- Spinning half of a rotor-stator head for creams, sauces, inks and paints. It pulls sample in from below and throws it outward through the stator.
- Tip speed at least 25 m/s at 18,000 rpm, clockwise from above.
- Zero is the end face of the shaft's 7.97 mm journal. An M6 right-hand thread continues 8 mm below it.
- Stator bore: 30 mm from -24 mm (the open tip) to -2 mm, then 20 mm up to +5 mm, where a standing bush begins. Its twelve slots run from the tip to -6 mm.
- The journal has 0.065 mm radial play in the bush, slightly more at the tip.
- The rotor must not touch the stator or bush, or stand out of the tip.
- It is unscrewed with a flat key, 27 mm wide and 3 mm thick, pushed in from below: 1 N m.
- Drag is at most 0.68 N m.
- Food contact and a 121 °C autoclave.
- Yearly need: 1,000.

At 29.4 mm across, the rotor reaches π × 0.0294 × 300 = 27.7 m/s and leaves a 0.3 mm gap. Bush play and the rotor's own fit take about 0.1 mm of that. I turn it from stainless steel 304 for food and autoclave, then mill the claws.

- **Claws:** two crossing 10 mm cuts leave four claws, 15 mm high, round a 21 mm opening that admits the sample. The flat key fits across opposite gaps. The claws end 1 mm inside the tip.
- **Claw strength:** each claw weighs about 40 × 15 × 0.0079 = 4.7 g and pulls outward with 0.0047 × 0.0125 × 1,885² = 210 N. Bending at its root is about 6 × 210 × 7.5 / (9.5 × 4.2²) = 56 MPa.
- **Centring:** an 8 mm pilot bore, 4 mm deep, fits the journal within 0.015 mm. For a rotor of 5,900 × 0.0079 = 47 g that offset gives 0.047 × 0.000015 × 1,885² = 2.5 N of unbalance.
- **Hub:** 14 mm across, with 3 mm round it and 1 mm below the bush. Drag tightens its right-hand M6 thread against the journal's end.

CAD program (build123d, mm):

```python
"""Rotor, with z upward from the claws' open end, which is 23 mm below the brief's zero."""

from build123d import *

STATOR_D = 36
STATOR_BORE = 30
SHEAR_GAP = 0.3
ROTOR_L, CLAW_H, CLAW_GAP, DISC_T, HUB_D, ROTOR_PILOT = 27, 15, 10, 4, 14, 4  # the rotor is centred on the journal's end
ROTOR_D = STATOR_BORE - 2 * SHEAR_GAP
ROTOR = ([(ROTOR_D, 0), (ROTOR_D, CLAW_H + DISC_T, 0.5), (HUB_D, CLAW_H + DISC_T), (HUB_D, ROTOR_L, 0.5)],
         [(21, 0), (21, CLAW_H), (6, CLAW_H), (6, ROTOR_L - ROTOR_PILOT), (8, ROTOR_L - ROTOR_PILOT), (8, ROTOR_L, 0.3)])
UP = (Align.CENTER, Align.CENTER, Align.MIN)


def polygon(corners, plane=Plane.XY, soften=fillet):
    """A face through corners (x, y) or (x, y, size of the corner's fillet or chamfer)."""
    with BuildSketch(plane) as sketch:
        with BuildLine():
            Polyline([c[:2] for c in corners], close=True)
        make_face()
        for x, y, size in [c for c in corners if len(c) == 3]:
            soften(sketch.vertices().sort_by_distance((x, y, 0))[0], size)
    return sketch.sketch


def half_section(outside, inside):
    return polygon([(d / 2, *rest) for d, *rest in outside + inside[::-1]], Plane.XZ, chamfer)


with BuildPart() as rotor:
    revolve(half_section(*ROTOR), Axis.Z)
    with PolarLocations(0, 2, angular_range=180):
        Box(STATOR_D, CLAW_GAP, CLAW_H, align=UP, mode=Mode.SUBTRACT)

result = rotor.part
```
